We need the surface that a cat scratches and stands on, on top of a floor toy. It lies in a flat round recess, 232.3 mm across at its floor, where the wall's foot is rounded by 0.6 mm. All sizes are from the recess's centre and floor; bearings run anticlockwise from the front.

Lips 1.8 mm high stand on that floor around two dog-bone cut-outs, on a 92 mm radius. Each has two curved openings, 32.2 mm wide over the lips, with round ends centred 29 degrees apart. The openings' middles are at -59 and 59 degrees, and at 152 and 208. A slot, 7.7 mm wide over its lips, joins each pair, through the front and through the back. Its corners are rounded by 2.9 mm.

A toy mouse's flat belly passes 4 mm above the floor, and its tail drags. The pad takes claws and a 60 N cat, and should cover the lips' edges from claws. 100,000 a year.

Claws need a fibrous surface that gives and hides its scars, so this is felt, glued down over its whole area. All its edges are square to one flat sheet, so a steel-rule die cuts the outline and both cut-outs in one stroke.

The thickness is 3 mm. That leaves 1 mm under the mouse's belly and puts the felt 1.2 mm above the lips, so a claw meets felt before it meets a plastic edge.

The disc is 231.5 mm across, 0.4 mm clear of the recess all round. The cut-outs are 0.1 mm larger than the lips on each side, so the lips place the pad and stop it from turning while the glue sets. The pad stays one piece: outside the openings a band about 7.5 mm wide remains, and wide bridges join it to the middle.

The part in OpenSCAD (millimetres):

```openscad
// Scratch pad.

$fn = 360;

FELT = 3;
FELT_D = 231.5;
TRACK_R = 92;
OPENING_W = 30;
OPENING_SPAN = 29;  // degrees between the centres of its round ends
FRONT_OPENING = 59;
REAR_OPENING = 152;
SLOT_W = 5.5;
SLOT_ROUND = 4;
LIP_W = 1.1;

function around(r, bearing) = [r * sin(bearing), -r * cos(bearing)];

// Points of an arc, without its last one
function arc(centre, r, start, span) =
    let (n = ceil($fn * abs(span) / 360))
    [for (k = [0 : n - 1]) centre + around(r, start + span * k / n)];

// Round-ended slot along the track
module slot_arc(start, span, width) {
    end = start + span;
    polygon(concat(
        arc([0, 0], TRACK_R + width / 2, start, span),
        arc(around(TRACK_R, end), width / 2, end, 180),
        arc([0, 0], TRACK_R - width / 2, end, -span),
        arc(around(TRACK_R, start), width / 2, start + 180, 180)
    ));
}

// Two pairs of openings, each pair joined by a slot for the mouse's stalk.
module deck_cutouts(margin = 0) {
    fillet_r = SLOT_ROUND - margin;
    offset(r = -fillet_r) offset(delta = fillet_r)
        for (pair = [[-FRONT_OPENING, FRONT_OPENING], [REAR_OPENING, 360 - REAR_OPENING]]) {
            for (middle = pair)
                slot_arc(middle - OPENING_SPAN / 2, OPENING_SPAN, OPENING_W + 2 * margin);
            slot_arc(pair[0], pair[1] - pair[0], SLOT_W + 2 * margin);
        }
}

linear_extrude(FELT)
    difference() {
        circle(d = FELT_D);
        deck_cutouts(LIP_W + 0.1);
    }
```
